A toy robot's shin guard is held by one bolt from the front. The bolt needs a thread inside the shin and firm ground for the guard to be clamped on. This is one half of the nut that gives both; its partner is cemented to it on the upright plane through the bolt's axis.

Measured along the axis from the guard's inner face, into the shin, in mm:
- guard's wall: 1.3 thick, under the bolt's head;
- bolt: thread 9 × 2.5, right-handed, from 13.5 to 23 under the head; it parts at 950 N;
- shin shells: round seat 12.7 across; slot from 15.05 to 17.15, 13.7 high and over 20 wide, closing from both sides.

The nut must neither turn nor pull out. The mould can't unscrew. 200,000 of this half a year.

The guard stands well in front of the shin, so the nut is a long tube: 12.6 mm across and 20.5 mm long. Its mouth is the ground that the guard is clamped on. The clamping force runs from the bolt's head to the thread and back through the tube, and doesn't load the shells.

The bolt is plain for its first 13.5 mm, so the thread sits deep, with its first ridge 12.45 mm behind the mouth in the partner and 13.7 mm in this half. Ahead of it a 9.4 mm bore guides the shank. Each half has three ridges of 160° that end before the parting, so this ABS half is injection moulded without a turning core. All six ridges bear on 55 mm², or 17 MPa when the bolt parts.

An oblong flange, 1.8 mm thick, 13.4 mm high and 17 mm wide, fits the shells' slot with 0.15 mm of play at each face and each flat side. Its flat sides stop the nut from turning, and its faces hold it against a pull on the guard.

CAD program (CadQuery, mm):

```python
"""Shin nut front: the half on the figure's left. It is drawn on end, with the guard's inner face at z = 0 and the shin below.
In the figure z points forward, x up and y to the right."""

import math
import cadquery as cq

WALL = 1.3
DRAFT = 1
THREAD_D, THREAD_ROOT_D, THREAD_PITCH = 9, 7, 2.5  # right-handed
GROOVE_W, FLANK_SLOPE, THREAD_PLAY = 0.8, 0.5, 0.3  # width at the root
NUT_TURNS, RIDGE_ANGLE = 3, 160  # every nut is moulded in two halves, each with a ridge in every turn; they bear 1350 N, and the bolt parts at 950 N
BOLT_HOLE_D = 9.4
NUT_D = 12.6
FIRST_RIDGE = 5.5 * THREAD_PITCH  # under the bolt's head
FLANGE_T = 1.8
SHIN_NUT_L, SHIN_NUT_FLANGE, SHIN_NUT_FLANGE_Z = 20.5, (13.4, 17), -17
MOUTH = 0.4  # the lead-in chamfer of the hole


def flanks(root, top, play=0):
    """The section of the thread's groove between two radii. With play: of the ridge that runs in it, and bears on its lower flank."""
    low, high = (GROOVE_W / 2 + (r - THREAD_ROOT_D / 2) * FLANK_SLOPE for r in (root, top))
    return [(root, -low + play / 15), (top, -high + play / 15), (top, high - play), (root, low - play)]


def helical(section, turn):
    """A section (r, z), swept through so many degrees of the thread's helix, half on each side of the -y axis."""
    rise = THREAD_PITCH * turn / 360
    helix = cq.Wire.makeHelix(THREAD_PITCH, rise, THREAD_D / 2)
    return (
        cq.Workplane("XZ")
        .polyline(section)
        .close()
        .sweep(helix, isFrenet=True)
        .rotate((0, 0, 0), (0, 0, 1), -90 - turn / 2)
        .translate((0, 0, -rise / 2))
    )


# A threaded tube with its mouth at z = 0, drafted from the parting at y = 0
tube = (
    cq.Workplane("XZ", origin=(0, 0, -SHIN_NUT_L / 2))
    .rect(16, SHIN_NUT_L)
    .extrude(8, taper=0.55)
    .intersect(cq.Workplane("XY", origin=(0, 0, 1)).circle(NUT_D / 2).extrude(-SHIN_NUT_L - 2))
)

# An oblong flange
high, wide = SHIN_NUT_FLANGE
flange = (
    cq.Workplane("XZ", origin=(0, 0, SHIN_NUT_FLANGE_Z + FLANGE_T / 2))
    .rect(high, FLANGE_T)
    .extrude(wide / 2, taper=DRAFT)
)

# The bore, with its mouth and the clearance over the bolt's crests; its plain part guides the shank
bore_r, room_r = BOLT_HOLE_D / 2, THREAD_D / 2 + THREAD_PLAY
step = room_r - bore_r
top = WALL - FIRST_RIDGE + THREAD_PITCH * 0.7
low = WALL - FIRST_RIDGE - THREAD_PITCH * (NUT_TURNS + 0.2)
bore = (
    cq.Workplane("XZ")
    .polyline([
        (0, 1),
        (bore_r + MOUTH + 1, 1),
        (bore_r, -MOUTH),
        (bore_r, top + step),
        (room_r, top),
        (room_r, low),
        (bore_r, low - step),
        (bore_r, -SHIN_NUT_L - 1),
        (0, -SHIN_NUT_L - 1),
    ])
    .close()
    .revolve(360, (0, 0, 0), (0, 1, 0))
)

result = tube.union(flange).cut(bore)

# The thread, in half turns that stop short of the parting
ridge = helical(flanks(THREAD_ROOT_D / 2 + 0.2, BOLT_HOLE_D / 2 + 0.3, THREAD_PLAY), RIDGE_ANGLE)
for k in range(NUT_TURNS):
    result = result.union(ridge.translate((0, 0, WALL - FIRST_RIDGE - (k + 0.5) * THREAD_PITCH)))
```
